Design the end block that holds a ball screw's thrust bearings and the motor mount. Datum: screw axis and the base's end face; z runs towards the motor, y up.

- Base: M4 threads at (±43, 3.5) and (±36, -19); 3 mm dowels at (±25, -19.5).
- Two angular contact bearings, 28 mm outside, from z = -9 to 7, held by an M30 × 1 ring.
- Motor mount: face at z = 25.5, 31 mm spigot, M4 screws at (±23.5, 4.5) and (±23.5, -13.5).
- Bumper at z = -16: 28 mm foot, 2.5 deep, with a 29.2 mm bead.
- Cover: seat at y = 8.5, M2.5 screws at x = ±18, z = 8.3; its arch has a 17.5 mm inner radius. The base's floor is at y = -18.
- Sealing strips of the series, which this table is without: M2.5 threads for their clamps at x = ±28.5 and ±37, z = 8.3, from the top at y = 8.5.
- Reach from the motor's side to nut screws at (±19.5, 0), and from below to a set screw at z = 19.

Thrust is 2.7 kN peak either way; the bumper pushes with 4.4 kN. Yearly need: 400.

The bearings, their ring and the motor mount's spigot must share one axis. I mill the block from 6061-T6 and cut the 28 mm seat, the M30 × 1 thread and the 31 mm pilot in one clamping. It is black anodised.

A 12 mm flange bolts to the base. Inside it a round housing of 34 mm fits between floor and cover, with 3 mm of wall round the bearings. Their shoulder is a web 4.5 mm thick; the bumper's push, its worst load, shears it at 4,400 / (π × 28 × 4.5) = 11 MPa. Outside, a boss 13.5 mm long carries the mount.

The bumper's push falls mostly on the upper screws, which are nearer the axis: 4.4 × 19 / 22.5 / 2 = 1.9 kN each, which an M4 screw bears.

Two 4.5 mm holes let a straight driver reach the nut's screws, and a 4 mm hole from below reaches the set screw. The bumper's seat has a 1 mm lip with a groove behind it for the bead.

CAD program (CadQuery, mm):

```python
"""Drive block."""

import math
import cadquery as cq

PITCH = {2.5: 0.45, 3: 0.5, 4: 0.7, 5: 0.8}
CORE = {2.5: 2.05, 3: 2.5, 4: 3.3, 5: 4.2}  # tap drills
CLEAR = {2.5: 2.9, 3: 3.4, 4: 4.5, 5: 5.5}
SINK = {3: (6, 3.2), 4: (7.5, 4.2), 5: (10, 5.5)}  # counterbores: diameter, depth
RUN_OUT = 2.5  # pitches of core hole under a blind thread
LEAD_IN = 0.4  # chamfer on bores and spigots
DOWEL_PLAY = 0.1  # on the two holes that go over a pair of dowels
AXIS_Z = 25
BASE_W = 95
END_SCREWS = [(s * x, z) for s in (-1, 1) for x, z in ((43, 28.5), (36, 6))]
END_DOWELS = [(s * 25, 5.5) for s in (-1, 1)]
END_DOWEL_D = 3
DOWEL_L = 10
DOWEL_IN = 6
COVER_Z = 33.5
COVER_SCREW_X = 18
COVER_THREAD = 4.5
BLOCK_T, CROWN_R, CROWN_BLEND = 12, 17, 3.5
BLOCK_TOP = COVER_Z - AXIS_Z
TOP_HOLE_Z, STRIP_HOLE_X, STRIP_THREAD = 8.3, (28.5, 37), 4
MOUNT_W, BOSS_L = 57, 13.5
MOUNT_H, HOUSING_L = 42, 16
BOSS_FACE = BLOCK_T + BOSS_L
MOUNT_SCREWS, MOUNT_THREAD = [(s * 23.5, y) for s in (-1, 1) for y in (4.5, -13.5)], 9
THRUST = (12, 28, 8, 17.1)  # 7001: bore, outside, width, inner ring
THRUST_Z = -9  # the pair's shoulder
THRUST_END = THRUST_Z + 2 * THRUST[2]
THROAT_D, RING_D, RING_PITCH, RING_RELIEF, PILOT_D, PILOT_Z = 22, 30, 1, 1.5, 31, 15.5
SPACER_L = 8
LOCK_L = 8
LOCK_HOLE = 4
LOCK_Z = THRUST_END + SPACER_L
BUMPER_D = 28
BUMPER_IN = 2.5
BUMPER_LIP = 1
BUMPER_GROOVE = 29.6
NUT_EAR_X = 19.5
NUT_KEY_HOLE = 4.5  # a straight driver's way through the drive block to each of the nut's screws


def tapped(part, points, d, depth):
    """A blind thread, with the core hole under it."""
    part = part.pushPoints(points).hole(d, depth)
    return part.pushPoints(points).hole(CORE[d], depth + RUN_OUT * PITCH[d])


def crowned(width, bottom, crown=CROWN_R):
    """An end block's outline about the screw: flat shoulders, and a crown under the cover's arch."""
    blend_y = BLOCK_TOP + CROWN_BLEND
    blend_x = math.sqrt((crown + CROWN_BLEND) ** 2 - blend_y**2)
    k = crown / (crown + CROWN_BLEND)
    return (
        cq.Workplane("XY")
        .moveTo(-width / 2, bottom)
        .lineTo(width / 2, bottom)
        .lineTo(width / 2, BLOCK_TOP)
        .lineTo(blend_x, BLOCK_TOP)
        .tangentArcPoint((k * blend_x, k * blend_y), relative=False)
        .threePointArc((0, crown), (-k * blend_x, k * blend_y))
        .tangentArcPoint((-blend_x, BLOCK_TOP), relative=False)
        .lineTo(-width / 2, BLOCK_TOP)
        .close()
    )


BLOCK_SCREWS = [(x, z - AXIS_Z) for x, z in END_SCREWS]
BLOCK_DOWELS = [(x, z - AXIS_Z) for x, z in END_DOWELS]
BLOCK_DOWEL_DEEP = DOWEL_L - DOWEL_IN + 1


def end_block_holes(part):
    part = (
        part.copyWorkplane(cq.Workplane("XY", origin=(0, 0, BLOCK_T)))
        .pushPoints(BLOCK_SCREWS)
        .cboreHole(CLEAR[4], *SINK[4])
    )
    part = (
        part.copyWorkplane(cq.Workplane("XY"))
        .pushPoints(BLOCK_DOWELS)
        .circle((END_DOWEL_D + DOWEL_PLAY) / 2)
        .cutBlind(BLOCK_DOWEL_DEEP)
    )
    part = part.copyWorkplane(cq.Workplane("ZX", origin=(0, BLOCK_TOP, TOP_HOLE_Z)))
    part = tapped(part, [(0, s * COVER_SCREW_X) for s in (-1, 1)], 2.5, COVER_THREAD)
    # for the clamps of the series' sealing strips
    return tapped(part, [(0, s * x) for s in (-1, 1) for x in STRIP_HOLE_X], 2.5, STRIP_THREAD)


# the bearing bore, from the motor's pilot down to the bumper's seat
bore = (
    cq.Workplane("XZ")
    .polyline(
        [
            (0, BOSS_FACE),
            (PILOT_D / 2 + LEAD_IN, BOSS_FACE),
            (PILOT_D / 2, BOSS_FACE - LEAD_IN),
            (PILOT_D / 2, PILOT_Z),
            (RING_D / 2, PILOT_Z),
            (RING_D / 2, THRUST_END + 1),
            ((RING_D - RING_PITCH) / 2, THRUST_END + 1),
            ((RING_D - RING_PITCH) / 2, THRUST_END - RING_RELIEF),
            (THRUST[1] / 2, THRUST_END - RING_RELIEF),
            (THRUST[1] / 2, THRUST_Z),
            (THROAT_D / 2, THRUST_Z),
            (THROAT_D / 2, BUMPER_IN - HOUSING_L),
            (BUMPER_GROOVE / 2, BUMPER_IN - HOUSING_L),
            (BUMPER_GROOVE / 2, BUMPER_LIP - HOUSING_L),
            (BUMPER_D / 2, BUMPER_LIP - HOUSING_L),
            (BUMPER_D / 2, LEAD_IN - HOUSING_L),
            (BUMPER_D / 2 + LEAD_IN, -HOUSING_L),
            (0, -HOUSING_L),
        ]
    )
    .close()
    .revolve(360, (0, 0, 0), (0, 1, 0))
)

block = (
    crowned(BASE_W, -AXIS_Z)
    .extrude(BLOCK_T)
    .union(crowned(MOUNT_W, -MOUNT_H / 2).extrude(BOSS_FACE))
    .union(cq.Workplane("XY").circle(CROWN_R).extrude(-HOUSING_L))  # the bearing housing inside the base
    .cut(bore)
)
block = block.copyWorkplane(cq.Workplane("XY", origin=(0, 0, BOSS_FACE)))
block = tapped(block, MOUNT_SCREWS, 4, MOUNT_THREAD)
block = (
    block.pushPoints([(s * NUT_EAR_X, 0) for s in (-1, 1)])  # the motor mount closes them
    .hole(NUT_KEY_HOLE, BOSS_FACE)
    # way to the lock nut's set screw
    .copyWorkplane(cq.Workplane("XZ", origin=(0, -MOUNT_H / 2, LOCK_Z + LOCK_L / 2)))
    .hole(LOCK_HOLE, MOUNT_H / 2)
)
block = end_block_holes(block)

result = block
```
